The handle of a ratcheting brake tool has a flat cheek on each side of its ratchet; this part is that cheek. The tool uses two, 40,000 a year. Positions run along the handle from the ratchet's axis.

- 0 mm: a journal 24.7 mm across turns in the part. Beside it runs a toothed wheel, 34 mm across, whose faces should be covered.
- 25.5 mm: pawl pivot, with a 4.5 mm shank. The pawl's thumb tabs reach about 14 mm to each side of the centre line, just behind the pivot, and a thumb must get at them.
- 36 to 52 mm: a plunger and spring, 4.35 mm wide, lie in an open slot and must be kept in.
- 61.5 and 79 mm: 4.5 mm rivets, through a bar 19 mm wide.
- From 98.5 mm: soft grip, to be left clear.
- Load: a 150 N hand pull at 170 mm, shared by the pair.
- Damp, salt and brake dust.

A flat part in these numbers is best blanked, with the eye, the holes and the outline cut in one stroke so that the distances stay true.

The round head is 35 mm across, which covers the 34 mm wheel and leaves 5 mm round the 25 mm eye. The eye has 0.3 mm of play on its journal. From the head, the sides taper at 18 degrees to the bar's 19 mm, so the thumb tabs stand clear. The plate ends at 86 mm, past the second rivet and short of the grip, and closes the slot on the way.

At the pivot hole the pull bends the pair with 150 x 144.5 = 21.7 N m. Two plates 3 mm thick and 19 mm wide, less the 4.7 mm hole, see about 60 MPa. Structural steel S355 is ample.

Tumbling takes off the burrs, and 8 µm of nickel guards against rust.

CAD program (CadQuery, mm):

```python
"""Side plate."""

from math import cos, radians, sin, tan
import cadquery as cq

HEAD_D, EYE_D, FLARE, FLARE_R = 35, 25, 18, 10
SIDE_T, SIDE_END, SIDE_R = 3, 86, 1.5
BAR_W = 19
PIVOT_AT, RIVETS_AT = 25.5, (61.5, 79)
RIVET_HOLE = 4.7


def polar(length, angle):
    return length * cos(radians(angle)), length * sin(radians(angle))


tangent = polar(HEAD_D / 2, 90 - FLARE)
neck = tangent[0] + (tangent[1] - BAR_W / 2) / tan(radians(FLARE))

plate = (
    cq.Workplane("XY")
    .moveTo(*tangent)
    .lineTo(neck, BAR_W / 2)
    .lineTo(SIDE_END, BAR_W / 2)
    .lineTo(SIDE_END, -BAR_W / 2)
    .lineTo(neck, -BAR_W / 2)
    .lineTo(tangent[0], -tangent[1])
    .threePointArc((-HEAD_D / 2, 0), tangent)
    .close()
    .extrude(SIDE_T)
)
plate = plate.edges("|Z").edges(">>X[-2]").fillet(FLARE_R)
plate = plate.edges("|Z").edges(">X").fillet(SIDE_R)
plate = (
    plate.faces(">Z")
    .workplane(origin=(0, 0, SIDE_T))
    .hole(EYE_D)
    .pushPoints([(x, 0) for x in (PIVOT_AT, *RIVETS_AT)])
    .hole(RIVET_HOLE)
)

result = plate
```
